- Carries one side of a router gantry on its rail and links it to the drive nut.
- Datum: outer face of the upright side plate, and the fore-and-aft middle. The underside rests on the blocks.
- Two rail blocks, 48 x 50 mm, centred 24 mm out and 75 mm either side of the middle; each has four M6 threads on a 35 mm square.
- Side plate: 200 mm long, with a rebate 2 mm deep and 10 mm high for the foot's edge; five M4 screws 35 mm apart at mid-height.
- Two gussets stand on top, 45 mm either side of the middle, with M4 threads 12 and 32 mm out.
- Nut block under the foot, 46 x 30 mm, centred 99 mm out; four M4 threads on 35 x 15 mm, open upward.
- Screw thrust 170 N at most, 24 mm below the underside. Weight on the foot about 80 N.
- 20 a year, indoors.

Everything here bolts to one flat plate, so I mill it from 10 mm 6061. Ten millimetres leaves 3 mm of metal above and below the M4 threads in the edge, which run 13 mm deep.

The thrust twists the arm that reaches out to the nut: 170 x (24 + 5) = 4.9 N m about the middle of its thickness. Where the nut screws begin, the plate is still about 130 mm wide, and the shear stress from the twist is only about 1.2 MPa. So the full 200 mm is kept only for the first 49 mm, over the blocks. From there the plate tapers to 40 mm at 125 mm out, which still covers the nut block.

The edge runs 2 mm past the datum into the side plate's rebate and carries its shoulder. The gusset screws come from below and the nut block's from above, all with heads sunk 4.2 mm. The plate is turned over once for the upper counterbores. It is symmetrical fore and aft, so the same foot fits either side.

CAD program (build123d, mm):

```python
"""Foot."""

from build123d import *

CLEAR = {2: 2.4, 3: 3.4, 4: 4.5, 5: 5.5, 6: 6.6}  # clearance holes
SINK = {3: 6.5, 4: 7.5}  # counterbores for cap heads
CORE = {3: 2.5, 4: 3.3, 5: 4.2, 6: 5}  # tap drills
HEAD_SINK = 4.2  # depth of the M4 counterbores
TAP_DEEP = 13  # blind threads in edges and ends
TAP_RUN = 2  # the drill goes on so far under a thread
BLOCK_W = 48
BLOCK_L = 50
BLOCK_HOLES = 35
SPAN = 456
SIDE_T = 15
SIDE_BASE = 200
FOOT_T, FOOT_W, FOOT_STRAIGHT, FOOT_TIP = 10, 125, 49, 40
REBATE = 2  # the side plate stands on the foot's edge
FOOT_SCREW_STEP = 35
GUSSET_Y = 45
GUSSET_UNDER = (12, 32)  # screws from below
OUTER = SPAN / 2 + SIDE_T
RAIL_X = OUTER + BLOCK_W / 2
BLOCK_Y = (SIDE_BASE - BLOCK_L) / 2
Y_SCREW_X = RAIL_X + 75
NUT_BLOCK_HOLES = (35, 15)
RIGHT = (1, 0, 0)
LEFT = (-1, 0, 0)
REAR = (0, 1, 0)
UP = (0, 0, 1)
DOWN = (0, 0, -1)
SIDES = (1, -1)  # rear, then front


def place(origin, z=UP, x=None):
    """A place at origin, with its own z and x along the given directions."""
    return Plane(origin, x_dir=x or (REAR if abs(z[0]) > 0.99 else RIGHT), z_dir=z).location


def grid(dx, dy, x=0, y=0):
    """The corners of a rectangle about (x, y)."""
    return [(x + i * dx / 2, y + j * dy / 2) for i in (-1, 1) for j in (-1, 1)]


def tapped(places, d, depth):
    """Blind threads down from each place, with the tap drill's run and point under them."""
    r, end = CORE[d] / 2, depth + TAP_RUN
    with BuildPart(mode=Mode.PRIVATE) as hole:
        with BuildSketch(Plane.XZ):
            Polygon((0, 0), (0, -end - 0.6 * r), (r, -end), (r, -depth), (d / 2, -depth), (d / 2, 0), align=None)
        revolve(axis=Axis.Z)
    return [p * hole.part for p in places]


FOOT_EDGE_HOLES = [k * FOOT_SCREW_STEP for k in range(-2, 3)]
FOOT_OUTLINE = [(-REBATE, -SIDE_BASE / 2), (FOOT_STRAIGHT, -SIDE_BASE / 2), (FOOT_W, -FOOT_TIP / 2), (FOOT_W, FOOT_TIP / 2), (FOOT_STRAIGHT, SIDE_BASE / 2), (-REBATE, SIDE_BASE / 2)]
FOOT_BLOCK_HOLES = [p for s in SIDES for p in grid(BLOCK_HOLES, BLOCK_HOLES, BLOCK_W / 2, s * BLOCK_Y)]
FOOT_NUT_HOLES = grid(*NUT_BLOCK_HOLES, Y_SCREW_X - OUTER)
FOOT_GUSSET_HOLES = [(x, s * GUSSET_Y) for s in SIDES for x in GUSSET_UNDER]

with BuildPart() as foot:
    with BuildSketch():
        Polygon(*FOOT_OUTLINE, align=None)
        with Locations(*FOOT_BLOCK_HOLES):
            Circle(CLEAR[6] / 2, mode=Mode.SUBTRACT)
    extrude(amount=FOOT_T)
    with Locations(*[place((*p, 0), DOWN) for p in FOOT_GUSSET_HOLES], *[place((*p, FOOT_T)) for p in FOOT_NUT_HOLES]):
        CounterBoreHole(CLEAR[4] / 2, SINK[4] / 2, HEAD_SINK, FOOT_T)
    add(tapped([place((-REBATE, y, FOOT_T / 2), LEFT) for y in FOOT_EDGE_HOLES], 4, TAP_DEEP), mode=Mode.SUBTRACT)

result = foot.part
```
